A 3 kW transformer lies on its side on a circuit board. This part carries its coils, holds its ferrite core and stands on the board.

Datum: the coil axis, at the middle of its length.
- Core: round middle leg 14.7 mm across, in a round window 33.3 mm across and 33 mm long. The core's flat underside is 7.4 mm below the axis and its ends reach 22.3 mm from the middle.
- Board surface 17.4 mm below the axis; a lid liner 17.4 mm above.
- Coils: at least 28 mm of length, from 17.4 mm diameter out to 31.6 mm.
- Two primary leads, 2.0 mm thick, leave at one end and enter the board 23 mm from the middle, 4 mm to each side.
- The primary wire carries its own safety insulation, and the leads are soldered straight into the board.
- The core's halves are glued to each other and to this part, and this part is glued to the board.
- Hot windings, varnish, flame class V-0.
- 4,000 a year.

Heat, varnish and the V-0 class suit glass-filled PBT, moulded at 4,000 a year. Since the wire insulates itself and solders to the board, the part needs no pins and no long creepage walls.

The tube has a 15.4 mm bore at its middle, over the 14.7 mm leg, and is 17.4 mm outside, so its wall is 1 mm there; draft thins it to 0.86 mm at the ends. The cheeks are 32.1 mm across, 0.6 mm inside the core's window and just beyond the 31.6 mm coil. Length over the cheeks is 31.8 mm, which leaves 29.4 mm between cheeks for winding; with the feet the part is 42.6 mm long.

Each cheek runs down to the board as a 22 mm wide leg with a foot, and carries a shelf 7.4 mm below the axis on which the core rests. Foot and shelf end 21.3 mm from the middle, short of the leads. The leads leave through 2.3 mm holes between shelf and foot. Both cheeks have them, so either end can face the leads' side.

The cheeks thin toward their left and right edges for draft, and their roots are rounded to 0.5 mm.

CAD program (CadQuery, mm):

```python
"""Bobbin. For ETD 44; each cheek has a foot, a shelf for the core, and holes for the primary's leads."""

from math import radians, tan
import cadquery as cq

FRONT = (0, 1, 0)
SIDES = (1, -1)
DRAFT = 0.5
ROOT_R = 0.5
LEAN = tan(radians(DRAFT))
TRANSFORMER_Z = 17.4
ETD_W = 44
ETD_HALF = 22.3
ETD_LEG = 14.8
BOBBIN_BORE, BOBBIN_TUBE, BOBBIN_FLANGE, BOBBIN_L, BOBBIN_CHEEK = 15.4, 17.4, 32.1, 31.8, 1.2
BOBBIN_FOOT_W, BOBBIN_FOOT_L, BOBBIN_FOOT_T = 22, 6, 1.5
WINDING_L = BOBBIN_L - 2 * BOBBIN_CHEEK
TAIL_PLAY = 0.3
LITZ_TAIL = 2
PRIMARY_EXIT = (4, -10.4)

cheek = (WINDING_L / 2, BOBBIN_L / 2)
middle = sum(cheek) / 2

# The cheek is thickest at x = 0 and thins toward both sides
reach = ETD_W / 2
thinning = reach * LEAN
outline = (
    cq.Workplane("XZ")
    .circle(BOBBIN_FLANGE / 2)
    .extrude(-BOBBIN_L)
    .union(
        cq.Workplane("XZ")
        .center(0, -TRANSFORMER_Z / 2)
        .rect(BOBBIN_FOOT_W, TRANSFORMER_Z)
        .extrude(-BOBBIN_L)
    )
)
bobbin = (
    cq.Workplane("XY")
    .polyline([
        (0, cheek[0]),
        (reach, cheek[0] + thinning),
        (reach, cheek[1] - thinning),
        (0, cheek[1]),
        (-reach, cheek[1] - thinning),
        (-reach, cheek[0] + thinning),
    ])
    .close()
    .extrude(ETD_W / 2, both=True)
    .intersect(outline)
)

# Tube, with a rounded root at the cheek
tube_r = BOBBIN_TUBE / 2
bobbin = (
    bobbin.union(cq.Workplane("XZ").circle(tube_r).extrude(-middle))
    .edges(cq.selectors.BoxSelector((-tube_r, cheek[0] - 0.1, -tube_r), (tube_r, middle, tube_r)))
    .fillet(ROOT_R)
)

# Foot and shelf; the foot's underside has no rounded root
for top in (BOBBIN_FOOT_T - TRANSFORMER_Z, -ETD_LEG / 2):
    ledge = (
        cq.Workplane("ZX", origin=(0, middle, 0))
        .center(top - BOBBIN_FOOT_T / 2, 0)
        .rect(BOBBIN_FOOT_T, BOBBIN_FOOT_W)
        .extrude(BOBBIN_FOOT_L, taper=DRAFT)
    )
    lowest = max(top - BOBBIN_FOOT_T - 0.1, ROOT_R - TRANSFORMER_Z)
    roots = cq.selectors.BoxSelector(
        (-BOBBIN_FOOT_W / 3, middle, lowest),
        (BOBBIN_FOOT_W / 3, cheek[1], top + 0.1),
    )
    bobbin = bobbin.union(ledge).edges(roots).fillet(ROOT_R)

# Bore for the core's leg, wider toward the front
bobbin = bobbin.cut(
    cq.Workplane(
        obj=cq.Solid.makeCone(
            BOBBIN_BORE / 2,
            BOBBIN_BORE / 2 + ETD_HALF * LEAN,
            ETD_HALF,
            cq.Vector(0, 0, 0),
            cq.Vector(*FRONT),
        )
    )
)

# Holes for the primary's leads
bobbin = bobbin.cut(
    cq.Workplane("XZ", origin=(0, cheek[0], 0))
    .pushPoints([(s * PRIMARY_EXIT[0], PRIMARY_EXIT[1]) for s in SIDES])
    .circle((LITZ_TAIL + TAIL_PLAY) / 2)
    .extrude(-(BOBBIN_CHEEK + ROOT_R))
)

result = bobbin.mirror("XZ", union=True)
```
